- Job: the flexible layer of a hinge that lets a miniature camera pan 30° to each side.
- Datum: mid-plane of the frame's upright web; v runs sideways, heights are from the web's middle. The hinge axis is vertical at v 2.25.
- Fixed side: glued between two stiff skins, and slipped over the web's nose, 0.2 mm thick and 0.6 mm high at v 0. The frame behind is 2 mm high and reaches to v -0.65.
- Moving side: glued between two more skins, with two 0.3 mm rods passing through at v 3.1, heights ±1.5 mm.
- Load: 18 mN downward, 6.1 mm ahead of the axis, when the beetle lies on its back.
- The drive can spare 0.0025 N mm to bend it to 30°.
- No play is allowed. Ten a year.

Bending torque rises with the cube of thickness, while the rollover load asks for height. So the film is very thin and tall: PET of 0.008 mm, 3.7 mm high at the hinge.

Its bare strip is 0.2 mm wide. With a modulus of 4 GPa, 30° takes 4000 x 3.7 x 0.008³ / 12 / 0.2 x 0.524 = 0.0017 N mm, inside the allowance, and the surface strains by about 1.05%. The rollover moment of 0.11 N mm puts 6 MPa into the strip's edges.

One unbroken film runs through both sides, so the hinge never depends on a glued edge. On the fixed side it is 2 mm high like the frame, then flares to 3.7 mm before the hinge. A slot of 0.3 x 0.7 mm takes the nose, and 0.35 mm holes take the rods. The laser cuts the outline flat, together with the skins; the bend comes only in use.

CAD program (build123d, mm):

```python
"""Pan film, drawn bent as it lies when the camera is panned 20 degrees; it is cut flat. X is v, Y is up, and Z points ahead."""

from math import radians, tan
from build123d import *

LAMINATE = 0.2
FILM = 0.008
PLAY = 0.1
ROD_HOLE = 0.35
FRAME_H = 2
NOSE_H = 0.6
FLANGE_FRONT_BACK = 0.65
PAN = 20
PAN_V = 2.25
ROD_V = 3.1
WEB_V = 3.45
HINGE_H = 3.7
HINGE_LAND = 0.3
GAP = 0.2  # strains the film under 1.2% at full pan
BULKHEAD_EDGE = PAN_V - GAP / 2
PIVOT_LEAF_FROM = PAN_V + GAP / 2
FRONT_KNEE_V = 1.2
ROD_PITCH = 3
PAN_HINGES = [(PAN_V, PAN)]


def hinge_radius(angle):
    return GAP / 2 / tan(radians(abs(angle) / 2))


def span(x0, x1, height, y=0):
    """Corner points of a rectangle from x0 to x1."""
    return [(x0, y - height / 2), (x1, y - height / 2), (x1, y + height / 2), (x0, y + height / 2)]


def mirrored(*stations):
    """Corner points of an outline that is symmetric about X, from its (x, height) stations."""
    return [(x, -h / 2) for x, h in stations] + [(x, h / 2) for x, h in reversed(stations)]


def front_bulkhead_sketch():
    with BuildSketch() as outline:
        Polygon(*mirrored((-FLANGE_FRONT_BACK, FRAME_H), (FRONT_KNEE_V, FRAME_H), (BULKHEAD_EDGE - HINGE_LAND, HINGE_H), (BULKHEAD_EDGE, HINGE_H)), align=None)
        Rectangle(LAMINATE + PLAY, NOSE_H + PLAY, mode=Mode.SUBTRACT)
    return outline.sketch


def leaf_sketch(edge):
    """One layer of the output link; the two camera rods dowel the layers together."""
    with BuildSketch() as outline:
        Polygon(*span(edge, WEB_V, HINGE_H), align=None)
        fillet(outline.vertices().group_by(Axis.X)[-1], WEB_V - ROD_V)
        with Locations(*[(ROD_V, z) for z in ROD_ZS]):
            Circle(ROD_HOLE / 2, mode=Mode.SUBTRACT)
    return outline.sketch


def pan_links():
    return [front_bulkhead_sketch(), leaf_sketch(PIVOT_LEAF_FROM)]


ROD_ZS = (-ROD_PITCH / 2, ROD_PITCH / 2)
links = pan_links()
hinges = PAN_HINGES
height = HINGE_H

place = Location()
with BuildPart() as film:
    extrude(links[0], amount=FILM)
    for (v, angle), link in zip(hinges, links[1:]):
        with BuildSketch(place * Plane((v - GAP / 2, 0, FILM / 2), (0, 1, 0), (1, 0, 0)).location):
            Rectangle(height, FILM)
        revolve(axis=Axis((v - GAP / 2, 0, FILM / 2 - hinge_radius(angle)), (0, 1, 0)).located(place), revolution_arc=angle)
        place = place * Pos(v, 0, FILM / 2) * Rot(0, angle, 0) * Pos(-v, 0, -FILM / 2)
        extrude(place * link, amount=FILM)

result = film.part
```
